An M6 stop screw sets how deep a wire straightener's rollers press. It runs through an aluminium fork and is reset for every wire size, so it needs a lasting thread there.

Datum: the screw's axis and the fork's back face.
- The fork is 8 mm thick. Its slot is 13 mm wide, open at the top and round at the bottom, with the round end centred on the axis.
- Two M3 threads lie in the back face, 10 mm to each side and 11 mm below the axis.
- A screw head 8.5 mm in diameter sits on the same face, 15.5 mm to one side and 20 mm below.
- A slide moves close to the fork's front, so nothing may stand out there.

The stop pulls the screw forward with up to 294 N. A locking piece 14 mm in diameter is tightened against this part from behind and must not turn it. 50 a year.

The pull goes forward, so the part goes in from the back and carries a flange: the load presses it onto the fork, and the two M3 screws only keep it in place.

Its body fills the slot. It is 12.9 mm wide, round below and square above, so the slot's walls stop it from turning when the locking piece is tightened. At 7.5 mm long it ends 0.5 mm inside the fork's front.

The flange is 3 mm thick and 27 x 21 mm, level with the top of the body and reaching 14.55 mm below the axis. That takes in both screw holes with 1.8 mm of metal beyond them, and its rounded corner clears the neighbouring screw head.

The M6 thread runs through body and flange, 10.5 mm in all. C45 outlasts a thread cut in aluminium. Body, flange face and thread are milled in one set-up, which keeps the thread square to the seat.

The model, in OpenSCAD:

```openscad
// Depth nut.

$fn = 96;
eps = 0.01;

clearance_m3 = 3.4;
pocket_r = 3;
fork_t = 8;
fork_slot = 13;
depth_nut_w = fork_slot - 0.1;
depth_nut_l = fork_t - 0.5;
depth_nut_flange = [27, 21];
depth_nut_t = 3;
depth_nut_pitch = 20;  // its two screws
depth_nut_drop = 11;

module rounded_rectangle(size, r) {
    offset(r = r)
        square([size[0] - 2 * r, size[1] - 2 * r], center = true);
}

module flange() {
    linear_extrude(depth_nut_t)
        translate([0, (depth_nut_w - depth_nut_flange[1]) / 2])
            rounded_rectangle(depth_nut_flange, pocket_r);
}

module boss() {
    translate([0, 0, -depth_nut_l])
        linear_extrude(depth_nut_l + eps)
            union() {
                circle(d = depth_nut_w);
                translate([-depth_nut_w / 2, 0])
                    square([depth_nut_w, depth_nut_w / 2]);
            }
}

difference() {
    union() {
        flange();
        boss();
    }

    // M6
    translate([0, 0, -depth_nut_l - eps])
        cylinder(h = depth_nut_l + depth_nut_t + 2 * eps, d = 6);

    for (x = [-depth_nut_pitch / 2, depth_nut_pitch / 2])
        translate([x, -depth_nut_drop, -eps])
            cylinder(h = depth_nut_t + 2 * eps, d = clearance_m3);
}
```
